A deep-sea camera platform hangs on a three-leg wire bridle. This part joins a rear leg to the frame.

- Frame member: a level steel pipe, 60.3 mm outside, running across the platform. Its axis is the datum.
- Bridle end: a bow shackle with a 16 mm pin, 21 mm between its eyes, eyes 30 mm across, and 48 mm from the pin to the inside of the bow. It must swing freely above the pipe.
- Worst pull: 4.2 kN, made up of 1.8 kN up, 3.5 kN forward and 1.6 kN sideways along the pipe.
- The joint to the pipe must not depend on one short seam.
- Sea water, ice and rough handling on deck.
- Four a year.

The pull is modest, but more than a third of it acts sideways, so the plate's thickness matters more than its outline. I take 20 mm mild steel, which nearly fills the 21 mm shackle and keeps it from cocking. At worst the side pull acts at the bow, 86 mm above the pipe's crown: 1.6 kN × 86 mm on a section 80 × 20 mm gives 26 MPa, and the section through the shackle hole sees about the same.

A plate butted onto the pipe would hang on a seam along its foot. I put a 61.3 mm hole through it instead and thread it on the pipe, so it's welded all round on both faces. Pipe is sold to ±1% and may measure 60.9 mm, 0.2 mm too big for the 60.7 mm hole that would suit its nominal size. Round the smallest pipe, 59.7 mm, the gap is 0.8 mm with the plate centred, and the welds bridge it. At least 13 mm of steel surrounds the pipe.

The shackle hole is 20 mm, 60 mm above the axis, which leaves 15 mm between the shackle's eyes and the pipe. Above the hole stand 20 mm of plate. The outline tapers from 104 to 62 mm with 8 mm corners.

It's laser-cut and the shackle hole is drilled and chamfered 0.5 mm. Zinc goes on after welding.

The part in CadQuery (millimetres):

```python
"""Lug."""

import math
import cadquery as cq

PIPE = 60.3
EDGE_BREAK = 0.5
PLATE_T, PLATE_CORNER, SHACKLE_HOLE, TUBE_HOLE = 20, 8, 20, 1.01 * PIPE + 0.4  # pipe may be 1% over its nominal size
LUG_TOP_W = 62
LUG_FOOT_W = 104
LUG_UP = 90
LUG_DOWN = 52
LUG_HOLE_UP = 60


def make_lug():
    return (
        cq.Workplane("XY")
        .polyline([(-LUG_FOOT_W / 2, -LUG_DOWN), (LUG_FOOT_W / 2, -LUG_DOWN), (LUG_TOP_W / 2, LUG_UP), (-LUG_TOP_W / 2, LUG_UP)])
        .close()
        .extrude(PLATE_T)
        .edges("|Z")
        .fillet(PLATE_CORNER)
        .faces(">Z")
        .workplane(origin=(0, 0, 0))
        .hole(TUBE_HOLE)
        .faces(">Z")
        .workplane(origin=(0, LUG_HOLE_UP, 0))
        .hole(SHACKLE_HOLE)
        .edges("%CIRCLE")
        .filter(lambda edge: math.isclose(edge.radius(), SHACKLE_HOLE / 2))
        .chamfer(EDGE_BREAK)
    )


result = make_lug()
```
